- Holds the outer ring of a robot joint's front bearing in its housing, so that the shaft cannot move back.
- Bearing: 37 mm outside, 4 mm wide. Its outer ring is 1 mm thick radially and stands 0.15 mm proud of the housing's face, which is the datum. The ring's width scatters by less than that.
- Housing face: flat, 49 mm outside, with four M2 threads at radius 21.5, 90° apart.
- The shaft turns inside, 32 mm in diameter. It is already in place when the piece goes on from behind, over a 34 mm collar on the shaft.
- Behind the bearing the motor winding's end leaves 3.2 mm for the piece itself and 4.5 mm where the screws are.
- Push from the shaft: up to 42 N, in either direction of rotation, with 3,190 rpm.
- Warm, dry air; 1,000 a year.

Because the ring stands 0.15 mm proud, whatever holds it must bend by that much at the screws and keep pressing. A flat piece of hardened spring steel does this. A loose ring would let the shaft shift under the 42 N push.

It is laser cut from 1.5 mm sheet, tumbled and blackened, with no forming. With 2 mm screw heads on top it takes 3.5 mm of the 4.5 mm at the screws.

The bore is 35 mm. It covers the bearing's outer ring over its full 1 mm and stays 1.5 mm clear of the shaft. On its way in it passes the shaft's collar with 0.5 mm a side. The plain outside is 42 mm. Only at the four screws does it grow, into ears of 6.4 mm, which leave 2 mm of steel round each 2.4 mm hole. Radii of 2 mm blend the ears into the ring.

The model, in CadQuery:

```python
"""Bearing retainer.

The screw heads sit on z = 0 and the face at z = 1.5 lies on the bearing's outer ring.
The housing's face, the datum, is at z = 1.65 before the screws are tightened.
"""

from math import cos, hypot, radians, sin
import cadquery as cq

SMALL_CLEAR = 2.4
QUARTERS = (45, 135, 225, 315)
RELIEF_D = 35
RETAINER_D, RETAINER_T, RETAINER_R, EAR_D, EAR_BLEND = 42, 1.5, 21.5, 6.4, 2


def polar(r, angle):
    return r * cos(radians(angle)), r * sin(radians(angle))


screws = [polar(RETAINER_R, a) for a in QUARTERS]

ears = cq.Workplane("XY").pushPoints(screws).circle(EAR_D / 2).extrude(RETAINER_T)

plate = (
    cq.Workplane("XY")
    .circle(RETAINER_D / 2)
    .extrude(RETAINER_T)
    .union(ears)
    .edges("|Z")
    .filter(
        lambda e: abs(e.Center().y) > EAR_D
        and abs(hypot(e.Center().x, e.Center().y) - RETAINER_D / 2) < 0.01
    )
    .fillet(EAR_BLEND)
)

result = (
    plate
    .cut(cq.Workplane("XY").circle(RELIEF_D / 2).extrude(RETAINER_T))
    .cut(cq.Workplane("XY").pushPoints(screws).circle(SMALL_CLEAR / 2).extrude(RETAINER_T))
)
```
